Seed of up to 6 mm is poured or blown into a seed drone's hopper through this neck, which also serves, with its cap on, as the grip by which a hand slides the full hopper out against about 30 N of friction. It sits in a 48.5 mm hole in the 0.76 mm lid; above the lid a ring 23 mm high, and over that a cap 18 mm deep inside, both screw onto it with M48 x 2 threads, and the aircraft's belly is 78 mm above the sheet. Forty are made a year, for dust, rain and gloved hands.

The lid is too thin to hold a thread, so the neck clamps it. A flange 59 mm wide and 3 mm thick goes under the sheet, and the ring pulls it up from above. That leaves a land about 5 mm wide round the hole, which spreads the hand's pull. A step on the flange, 48 mm wide and 0.5 mm high, centres the neck in the hole to within 0.25 mm. The groove above it is 45.4 mm wide and alone would let the neck sit 1.55 mm off the middle, while a carrier rail of the aircraft stands just under 1 mm from the ring when the hopper is shut, so the ring could strike the rail. With the step, about 0.7 mm stays free at worst. The step is lower than the sheet is thick, so the ring bears on the sheet and clamps it.

The neck rises 43 mm from the flange: enough for sheet, ring and cap, with 1.2 mm between the last two, so the cap seats on the neck and not on the ring. One M48 x 2 thread serves both. It starts 4 mm above the flange, after a groove 3.5 mm long where the threading tool runs out.

A 42 mm bore is seven of the largest grains across and leaves 1.7 mm of wall under the thread. Acetal turns cleanly, doesn't corrode, and slides on itself without seizing when dusty. The piece is turned from tube, which wastes less than solid bar, in one chucking, so thread and bore run true.

The part in CadQuery (millimetres):

```python
"""Filler neck."""

import cadquery as cq

FILLER_D = 59
FILLER_THREAD = 48
FILLER_BORE = 42
NECK_H = 43

NECK_FLANGE = 3
NECK_RELIEF = 4
THREAD_DEPTH = 1.3
STEP_H = 0.5  # centres the neck in the lid's hole; lower than the 0.76 sheet, so that the ring clamps the sheet

radius, root, bore = FILLER_THREAD / 2, FILLER_THREAD / 2 - THREAD_DEPTH, FILLER_BORE / 2
neck = (
    cq.Workplane("XZ")
    .polyline([
        (bore, -NECK_FLANGE),
        (FILLER_D / 2, -NECK_FLANGE),
        (FILLER_D / 2, 0),
        (radius, 0),
        (radius, STEP_H),
        (root, STEP_H),
        (root, NECK_RELIEF),
        (radius, NECK_RELIEF),
        (radius, NECK_H - THREAD_DEPTH),
        (root, NECK_H),
        (bore, NECK_H),
    ])
    .close()
    .revolve(360, (0, 0, 0), (0, 1, 0))
)

result = neck
```
